Design the stern deck panel of an underwater vehicle, which carries one level thruster below and a fairing with foam above. Positions are mm outboard of the centreline and astern of mid-length. Two M4 at (68.5, 143) and (68.5, 157) hold it to a cradle; two M5 come in through the side panel, whose inner face is at 159.5, at 100 and 171 astern and 6.35 below the top face. The thruster's four M3 lie on a 19 mm circle about (103, 152), turned 45 degrees, with a spare set about (103, 159.5), turned 30; it pushes with 50 N, 50 mm below the panel. Fairing screws of 2.9 mm rise at (141, 208.2), (70.4, 205.2), (67.3, 39) and (153.6, 37.5). Keep clear of the main housing, which reaches 60.5 outboard, and of an upright thruster of 48.5 mm radius at (109.5, 0). The space above must flood and drain in seawater. Each vehicle has a left and a right one, 40 a year.

This is a flat plate with holes and two edge joints, so I rout it from HDPE, which neither corrodes nor weighs anything in water.

The edge joints set the thickness. A square M5 nut, 10 mm wide, is pressed into a blind pocket 7 mm behind the edge, and 12.7 mm sheet leaves a floor of 1.35 mm under it. Metal nuts let the joint be opened often without wearing a thread in plastic. A 3 mm hole in the floor lets a pin push the nut out. The seated nut covers it, so a pocket that opens upward keeps a few drops of seawater: rinse it with fresh water after a dive.

The inner edge runs at 61.5, 1 mm clear of the housing. Toward mid-length the plate opens in a bay of 52 mm radius, which leaves about 3 mm round the upright thruster.

Eight curved slots in two rings let water in and out under the fairing. Three triangular tie holes lie near the stern edge. Turned over, the same panel fits the other side.

CAD program (FreeCAD, mm):

```python
"""Rear panel, seen from above: x runs outboard from the centreline and y ahead from mid-length, so places astern have a negative y."""

import math
import FreeCAD as App
import Part
from FreeCAD import Vector

M3_CLEAR, M4_CLEAR, M5_CLEAR = 3.4, 4.5, 5.5
NUT_W, NUT_T, NUT_IN = 10, 4, 7  # square slot nut M5, and its middle from the panel's edge
NUT_GRIP, NUT_RELIEF = 0.1, 3  # it is pressed down to the floor of its pocket, whose round ends lie beyond its seat
NUT_POCKET = (NUT_T - NUT_GRIP, NUT_W + NUT_RELIEF)
EDGE_HOLE_DEPTH = 16
SIDE_T, PANEL_T, EDGE_R = 9.5, 12.7, 2
FRAME_W = 338
INNER = FRAME_W / 2 - SIDE_T  # inner face of a side panel
DECK_IN, DECK_FRONT = 61.5, -214  # inner and stern edge of the panel
DECK_HORN, DECK_BAY, BAY_R, HORN_R = -23, -73, 52, 5.5  # the bay round a vertical thruster
DECK_NUTS = (-171, -100)
DECK_VENT, VENT_W = (107, -100), 9  # ring of drain slots
VENT_ARCS = [(35, 58), (16, 26)]  # radius and angle of those slots
TIE_HOLES = [[(70, -197, 4.5), (97, -206, 4.5), (85, -176, 4.5)], [(108, -205, 4.5), (124, -179, 4.5), (92, -179, 4.5)],
             [(119, -203, 4.5), (148, -200, 4.5), (133, -178, 4.5)]]  # three tie holes of a rear panel
CRADLE_W = 24
CRADLE_SCREW_X, CRADLE_SCREW_PITCH = 68.5, 14
MAIN_L = 298
LIP_T = 7
CAP_T = 6
CAP_Y = MAIN_L / 2 + LIP_T + CAP_T  # outer face of the main housing's rear cap, from mid-length
FAIRING_SCREWS = [(141, -208.2), (70.4, -205.2), (67.3, -39), (153.6, -37.5)]
PAD_R = 50
PAD_PITCH = 19
LEVEL_AT, LEVEL_ANGLE, SPARE_ANGLE, SPARE_SHIFT = (103, -152), 45, 30, -7.5  # a level thruster on its panel, and the spare mounting


def polar(r, angle):
    return r * math.cos(math.radians(angle)), r * math.sin(math.radians(angle))


def bend(before, corner, after, radius):
    """Start, middle and end of the arc that rounds a corner."""
    a, b = (before - corner).normalize(), (after - corner).normalize()
    half = a.getAngle(b) / 2
    reach = radius / math.tan(half)
    return corner + a * reach, corner + (a + b).normalize() * (radius / math.sin(half) - radius), corner + b * reach


def outline(corners):
    """The face inside corners (x, y, radius)."""
    points = [Vector(x, y, 0) for x, y, _ in corners]
    arcs = [bend(points[k - 1], p, points[(k + 1) % len(points)], corners[k][2]) for k, p in enumerate(points)]
    edges = []
    for arc, following in zip(arcs, arcs[1:] + arcs[:1]):
        edges.append(Part.Arc(*arc).toShape())
        edges.append(Part.LineSegment(arc[2], following[0]).toShape())
    return Part.Face(Part.Wire(edges))


def arc_slot(at, radius, middle, angle, width):
    """A round-ended slot along an arc about a point."""
    centre = Vector(at[0], at[1], 0)
    start, end = middle - angle / 2, middle + angle / 2

    def point(r, a):
        return centre + Vector(*polar(r, a))

    outer, inner = radius + width / 2, radius - width / 2
    start_tip = point(radius, start) + Vector(*polar(width / 2, start - 90))
    end_tip = point(radius, end) + Vector(*polar(width / 2, end + 90))
    return Part.Face(Part.Wire([
        Part.Arc(point(outer, start), point(outer, middle), point(outer, end)).toShape(),
        Part.Arc(point(outer, end), end_tip, point(inner, end)).toShape(),
        Part.Arc(point(inner, end), point(inner, middle), point(inner, start)).toShape(),
        Part.Arc(point(inner, start), start_tip, point(outer, start)).toShape(),
    ]))


def pad_holes(at, angle):
    """The four M3 of a thruster's pad."""
    return [(at[0] + x, at[1] + y) for x, y in (polar(PAD_PITCH / 2, angle + 90 * k) for k in range(4))]


def nut_seats(edge, places):
    """Slot nuts behind the edge x = edge."""
    return [(edge - NUT_IN, y) for y in places]


def panel(face, thickness, holes, nuts, slots):
    """A routed panel, z = 0 in its middle. holes: {diameter: places}; nuts: slot nuts, from above."""
    plate = face.translated(Vector(0, 0, -thickness / 2)).extrude(Vector(0, 0, thickness))
    rims = [e for e in plate.Edges if abs(e.CenterOfMass.z) > thickness / 2 - 0.001]
    plate = plate.makeFillet(EDGE_R, rims)

    cutters = [Part.makeCylinder(d / 2, 2 * thickness, Vector(x, y, -thickness))
               for d, places in holes.items() for x, y in places]
    cutters += [slot.translated(Vector(0, 0, -thickness)).extrude(Vector(0, 0, 2 * thickness)) for slot in slots]
    for x, y in nuts:
        # a pin pushes the nut out through it; the seated nut covers it
        cutters.append(Part.makeCylinder(NUT_RELIEF / 2, 2 * thickness, Vector(x, y, -thickness)))
    plate = plate.cut(cutters)

    w, h = NUT_POCKET
    for x, y in nuts:
        pocket = outline([(x + i * w / 2, y + j * h / 2, NUT_RELIEF / 2) for i, j in ((-1, -1), (1, -1), (1, 1), (-1, 1))])
        pocket.translate(Vector(0, 0, -NUT_W / 2))
        plate = plate.cut(pocket.extrude(Vector(0, 0, thickness)))
    for x, y in nuts:
        plate = plate.cut(Part.makeCylinder(M5_CLEAR / 2, EDGE_HOLE_DEPTH, Vector(x + NUT_IN, y, 0), Vector(-1, 0, 0)))
    return plate


CRADLE_Y = CAP_Y - CRADLE_W / 2
CRADLE_SCREWS = [(CRADLE_SCREW_X, -CRADLE_Y + s * CRADLE_SCREW_PITCH / 2) for s in (-1, 1)]


def deck_corners(outer_r=3, inner_r=17):
    """A centre panel seen from above."""
    return [(DECK_IN, DECK_FRONT, inner_r), (INNER, DECK_FRONT, outer_r), (INNER, DECK_HORN, HORN_R),
            (INNER - PAD_R, DECK_BAY, BAY_R), (DECK_IN, DECK_HORN - 2, HORN_R)]


vents = [arc_slot(DECK_VENT, radius, 45 + 90 * k, angle, VENT_W) for radius, angle in VENT_ARCS for k in range(4)]
spare = pad_holes((LEVEL_AT[0], LEVEL_AT[1] + SPARE_SHIFT), SPARE_ANGLE)

result = panel(face=outline(deck_corners()), thickness=PANEL_T, nuts=nut_seats(INNER, DECK_NUTS),
               holes={M3_CLEAR: pad_holes(LEVEL_AT, LEVEL_ANGLE) + spare + FAIRING_SCREWS, M4_CLEAR: CRADLE_SCREWS},
               slots=vents + [outline(corners) for corners in TIE_HOLES])
Part.show(result)
```
